- Purpose: hold one rear corner of the access hatch on a UAV's pod by an M3 screw that is undone at every battery change.
- Datum: x from the centreline, y aft from the wing's leading edge.
- Screw: at x = ±52, y = -16, square to the hatch.
- The hatch is a shell 1.5 thick. Here it slopes down by roughly 12° towards the tail and 8° towards the side.
- Support: an upright plywood frame, 6 thick, with its front face at y = -6. It may be pierced.
- Air load at 32 m/s lifts the hatch with about 45 N, about 11 N at each of its four screws.
- Quantity: 40 a year, left and right.

The screw is used often, so it needs a metal thread: a melt-in M3 insert in a 4 mm hole. The boss round it is 9 mm in diameter, which leaves 2.5 mm of nylon, and 13 mm tall.

The boss stands square to a shell that slopes two ways, while its support is upright. That oblique shape is awkward to machine but costs nothing extra in powder-printed PA12, and no tool is needed for 40 a year. A foot 12 mm wide reaches from the boss to the frame and is cut off parallel to it.

The load acts only 10 mm from the frame, so 11 N gives 0.11 N·m. A tenon 5 mm square and 5.5 mm long sets the lug's place and angle in the plywood, and glue on foot and tenon holds it. The foot starts 2 mm below the boss's top, so only the boss touches the hatch.

CAD program (FreeCAD, mm):

```python
"""Rear hatch lug. Origin on the screw's axis at the boss's top; z square out through the hatch, x aft to the frame."""

import FreeCAD as App
import Part
from FreeCAD import Vector
from math import cos, radians, sin, sqrt, tan

BOND = 0.15  # glue line
SEAM_Z, POD_WALL, POD_DRAFT = -75, 1.5, 3
POD_ROWS = [  # y, half width, height over the seam, fullness of the top
    (-550, 0, 0, 2.1),
    (-541, 26, 20, 2.1),
    (-516, 51, 40, 2.1),
    (-477, 74, 59, 2.1),
    (-417, 95, 78, 2.1),
    (-325, 117, 94, 2.1),
    (-240, 128, 99, 2.2),
    (-150, 131, 94, 2.3),
    (-60, 128, 79, 2.5),
    (0, 124, 65, 2.7),
    (60, 118, 56, 2.9),
    (130, 111, 55, 3.0),
    (190, 104, 56, 3.0),
    (270, 94, 57, 3.0),
    (350, 82, 57, 3.0),
]
NOSE_Y = POD_ROWS[0][0]
FRAME_T = 6
WING_FRAME_Y = -3
LUG_REACH = 10
LUG_W = 12
LUG_H = 13
LUG_TENON = 5
# station of the frame, the side of it, degrees round from the seam
station, side, turn = WING_FRAME_Y - FRAME_T / 2, -1, 66


def aim(point, z_dir, x_dir):
    """The place at a point with its z along a direction."""
    return App.Placement(point, App.Rotation(x_dir, Vector(), z_dir, "ZXY"))


def spline(knots, values):
    """The natural cubic through the values, as a function."""
    n = len(knots)
    bend, rest = [0.0] * n, [0.0] * n
    for i in range(1, n - 1):
        before, after = knots[i] - knots[i - 1], knots[i + 1] - knots[i]
        pivot = before * bend[i - 1] + 2 * (before + after)
        bend[i] = -after / pivot
        rest[i] = (6 * ((values[i + 1] - values[i]) / after - (values[i] - values[i - 1]) / before) - before * rest[i - 1]) / pivot
    for i in range(n - 2, -1, -1):
        bend[i] = bend[i] * bend[i + 1] + rest[i]

    def value(u):
        i = min(max(sum(k <= u for k in knots) - 1, 0), n - 2)
        step = knots[i + 1] - knots[i]
        b = (u - knots[i]) / step
        a = 1 - b
        return a * values[i] + b * values[i + 1] + ((a**3 - a) * bend[i] + (b**3 - b) * bend[i + 1]) * step**2 / 6

    return value


POD_LINES = [spline([sqrt(row[0] - NOSE_Y) for row in POD_ROWS], [row[k] for row in POD_ROWS]) for k in (1, 2, 3)]


def pod_surface(run, turn):
    """A point of the cover, run squared behind the nose and turn degrees round from the left seam."""
    half, height, n = (line(run) for line in POD_LINES)
    c, s = cos(radians(turn)), sin(radians(turn))
    reach = (abs(c) ** n + abs(s) ** n) ** (-1 / n)
    rise = height * reach * s
    return Vector((half - rise * tan(radians(POD_DRAFT))) * reach * c, NOSE_Y + run**2, SEAM_Z + rise)


def pod_normal(run, turn):
    along = pod_surface(run + 0.01, turn) - pod_surface(run - 0.01, turn)
    around = pod_surface(run, turn + 0.05) - pod_surface(run, turn - 0.05)
    normal = along.cross(around)
    normal.normalize()
    return normal


def on_pod(y, turn, inset=0.0):
    """A place on the shell, with z outward and x aft."""
    run = sqrt(y - NOSE_Y)
    normal = pod_normal(run, turn)
    return aim(pod_surface(run, turn) - normal * inset, normal, Vector(0, 1, 0))


def lug_tenon(place):
    """Where the lug's tenon enters its frame, with z into the frame."""
    start = place.multVec(Vector(0, 0, LUG_TENON - LUG_H))
    along = place.Rotation.multVec(Vector(1, 0, 0))
    across = place.Rotation.multVec(Vector(0, 1, 0))
    return aim(start + along * ((station - start.y) / along.y), Vector(0, -side, 0), across)


place = on_pod(station + side * LUG_REACH, turn, POD_WALL + BOND)
frame = place.inverse() * lug_tenon(place)

boss = Part.makeCylinder(4.5, LUG_H, Vector(0, 0, -LUG_H))
block = Part.makeBox(20, LUG_W, LUG_H - 2, Vector(-side * 10 - 10, -LUG_W / 2, -LUG_H))
lug = boss.fuse(block).removeSplitter()

# the end lies flat on the frame
beyond = Part.makeBox(60, 60, 60, Vector(-30, -30, 0)).transformed(frame.toMatrix())
lug = lug.cut(beyond)

tenon = Part.makeBox(LUG_TENON, LUG_TENON, FRAME_T - 0.5, Vector(-LUG_TENON / 2, -LUG_TENON / 2, 0))
lug = lug.fuse(tenon.transformed(frame.toMatrix())).removeSplitter()

hole = Part.makeCylinder(4 / 2, LUG_H + 2, Vector(0, 0, -LUG_H - 1))
result = lug.cut(hole).removeSplitter()
Part.show(result)
```
